- Links a pendant's round case to the loose ring that its chain pulls on.
- Datum: the centre of the case, with the hanger straight up from it.
- The case's outside is a barrel, 18 mm in diameter at mid-height and 4.05 mm high, with a profile of 4 mm radius. This part is fixed to it permanently.
- The ring is of 1.4 mm round wire with a 5.1 mm bore. It lies in the plane of the case, and its lowest wire passes through this part, centred about 10.7 mm up.
- The ring must fold at least 90° towards either face, and leave room in its bore for a chain end.
- Load: 20 N, straight up.
- Worn against skin and cloth; polished, rose-gold in colour, non-magnetic.
- Quantity: 1,200 a year.

A small rounded loop that must fit a doubly curved band suits lost-wax casting, here in solid 9 carat rose gold. A ball mill then hollows the foot to the barrel, so that the solder gap is even.

The hole is 1.8 mm, which gives the 1.4 mm wire 0.4 mm of play. It runs sideways, 10.6 mm from the case's centre. The loop is a body of revolution about that hole, so the ring finds the same section as it folds.

The section is 2.3 mm wide and 1.05 mm thick. Its outside is crowned, and its inside is rounded so that the wire meets no sharp edge. It takes up little of the ring's 5.1 mm bore.

At the bottom the loop runs into a foot, which flares on a 0.55 mm radius to 3.2 mm, inside the band's 4.05 mm height. At 20 N the solder under it carries about 2.5 MPa. The loop's crown, taken as part of a free ring, bends under 20 N × 1.4 mm / π ≈ 9 N·mm, or roughly 40 MPa.

CAD program (CadQuery, mm):

```python
"""Eye. A half-round loop about x, on a flared foot that is hollowed to the band.

Origin at the middle of the hole, 10.6 mm up (+y) from the case's centre.
"""

from math import sqrt
import cadquery as cq

CASE_D = 18
LIP_D = 16.9
BAND_R = 4  # of the barrel's profile
BAND_H = 2 * sqrt(BAND_R**2 - (BAND_R - (CASE_D - LIP_D) / 2) ** 2)
EYE_W, EYE_CROWN = 2.3, 0.7
EYE_D, EYE_HOLE_D = 3.9, 1.8
EYE_Y = 10.6  # from the middle of the case
FOOT_D, FOOT_H, NECK_D = 3.2, 0.45, 2.1
FOOT_Y = CASE_D / 2 - EYE_Y  # from the middle of the eye


def make_band():
    """The barrel-shaped outside of the case, solid."""
    return (
        cq.Workplane("XZ")
        .moveTo(LIP_D / 2, -BAND_H / 2)
        .threePointArc((CASE_D / 2, 0), (LIP_D / 2, BAND_H / 2))
        .lineTo(0, BAND_H / 2)
        .lineTo(0, -BAND_H / 2)
        .close()
        .revolve(360, (0, 0, 0), (0, 1, 0))
    )


band = make_band()
widest = EYE_D / 2 - EYE_CROWN
loop = (
    cq.Workplane("XY")
    .moveTo(EYE_W / 2, widest)
    .ellipseArc(EYE_W / 2, EYE_CROWN, 0, 180)
    .ellipseArc(EYE_W / 2, widest - EYE_HOLE_D / 2, 180, 360)
    .close()
    .revolve(360, (0, 0, 0), (1, 0, 0))
)
foot = (
    cq.Workplane("XY")
    .moveTo(FOOT_D / 2, FOOT_Y)
    .radiusArc((NECK_D / 2, FOOT_Y + FOOT_H), (FOOT_D - NECK_D) / 2)
    .lineTo(0, FOOT_Y + FOOT_H)
    .lineTo(0, FOOT_Y - FOOT_H)
    .lineTo(FOOT_D / 2, FOOT_Y - FOOT_H)
    .close()
    .revolve(360, (0, 0, 0), (0, 1, 0))
)
eye = loop.union(foot).cut(band.translate((0, -EYE_Y, 0)))

result = eye
```
